Design the large spur wheel that drives the roll reducer in a robot's elbow. It sits on a 55 mm sleeve with a 5 mm key. Zero is the rear face of the sleeve's bearing, whose inner ring is 63 across; the keyseat runs from 10 to 20, and a retaining ring on the sleeve bears at 22.

The mating pinion has 44 teeth, module 1.5, 20 degrees, 112.5 mm away, with teeth from 9 to 23. A wall stands at 5 outside the bearing's bore, and a retaining ring in that bore reaches 2.5 and leaves 73 free. The room is 168 across, and another gear starts at 26.

Peak torque is 17 N m and the teeth run at up to 15 m/s, in grease. 300 a year.

Centre distance and pinion leave 2 × 112.5 / 1.5 − 44 = 106 teeth, 162 across the tips, which clears the room by 3 all round.

Strength is no issue: 17 N m at the pitch radius is about 210 N, under 30 MPa at the tooth root. Speed is. At 15 m/s I want grade 6 flanks, so the wheel is turned and hobbed from 16MnCr5, case-hardened at the teeth, ground in the bore and sent out for honing.

The teeth run from 10 to 22, 12 wide. The pinion overlaps them by 1 at each side, so small axial errors don't narrow the contact. A boss 62.5 across fills the first 10 mm. It touches only the bearing's inner ring and passes inside the retaining ring, while it holds the teeth 5 clear of the wall. Bearing and rear retaining ring then locate the wheel without a screw. The 5 mm keyway is broached right through.

The model, in CadQuery:

```python
"""Roll wheel. The brief's zero, the rear face of the sleeve's bearing, lies at z = -82 here; +z points to the rear."""

import math
import cadquery as cq

LEAD = 0.5  # a lead-in chamfer
BACKLASH = 0.1
KEYS = {5: (5, 3, 2.3)}  # DIN 6885: height, depth in shaft, in hub


def polar(r, angle):
    return r * math.cos(math.radians(angle)), r * math.sin(math.radians(angle))


def flank(module, teeth, tip=1):
    """Root, middle and tip of a 20 degree involute flank, as (radius, half the tooth's angle)."""
    r = module * teeth / 2
    base = r * math.cos(math.radians(20))
    involute = lambda radius: math.tan(math.acos(base / radius)) - math.acos(base / radius)
    low, high = max(base, r - 1.25 * module), r + tip * module
    half = (math.pi * module / 2 - BACKLASH) / 2 / r + involute(r)
    return [(radius, math.degrees(half - involute(radius))) for radius in (low, (low + high) / 2, high)]


def toothed(side, teeth, level):
    """The sketch of a wheel from one flank; a tooth stands on +x."""
    (low, wide), (middle, half), (high, narrow) = side
    sketch = cq.Workplane("XY", origin=(0, 0, level)).moveTo(*polar(low, -wide))
    for k in range(teeth):
        a = 360 * k / teeth
        if k:
            sketch = sketch.lineTo(*polar(low, a - wide))
        sketch = (
            sketch.threePointArc(polar(middle, a - half), polar(high, a - narrow))
            .lineTo(*polar(high, a + narrow))
            .threePointArc(polar(middle, a + half), polar(low, a + wide))
        )
    return sketch.close()


def tip_d(module, teeth):
    return module * (teeth + 2)


J4_BEARING = (55, 80, 13)
J4_BEARING_LEVEL = -95
WRIST_MODULE = 1.5
teeth = 106
span = (-72, -60)  # of the teeth along z
boss = 62.5
key = 5

start, end = J4_BEARING_LEVEL + J4_BEARING[2], span[1]
bore_r, boss_r, tip_r = J4_BEARING[0] / 2, boss / 2, tip_d(WRIST_MODULE, teeth) / 2

# Corners (r, z) along the outside and back through the bore, with a lead-in on every edge
blank = (
    cq.Workplane("XZ")
    .polyline(
        [
            (boss_r - LEAD, start),
            (boss_r, start + LEAD),
            (boss_r, span[0]),
            (tip_r - LEAD, span[0]),
            (tip_r, span[0] + LEAD),
            (tip_r, end - LEAD),
            (tip_r - LEAD, end),
            (bore_r + LEAD, end),
            (bore_r, end - LEAD),
            (bore_r, start + LEAD),
            (bore_r + LEAD, start),
        ]
    )
    .close()
    .revolve(360, (0, 0, 0), (0, 1, 0))
)

gear = toothed(flank(WRIST_MODULE, teeth, 1.1), teeth, start).extrude(end - start)

keyway = cq.Workplane("XY", origin=(0, 0, start)).box(
    bore_r + KEYS[key][2], key, end - start, centered=(False, True, False)
)

result = blank.intersect(gear).cut(keyway)
```
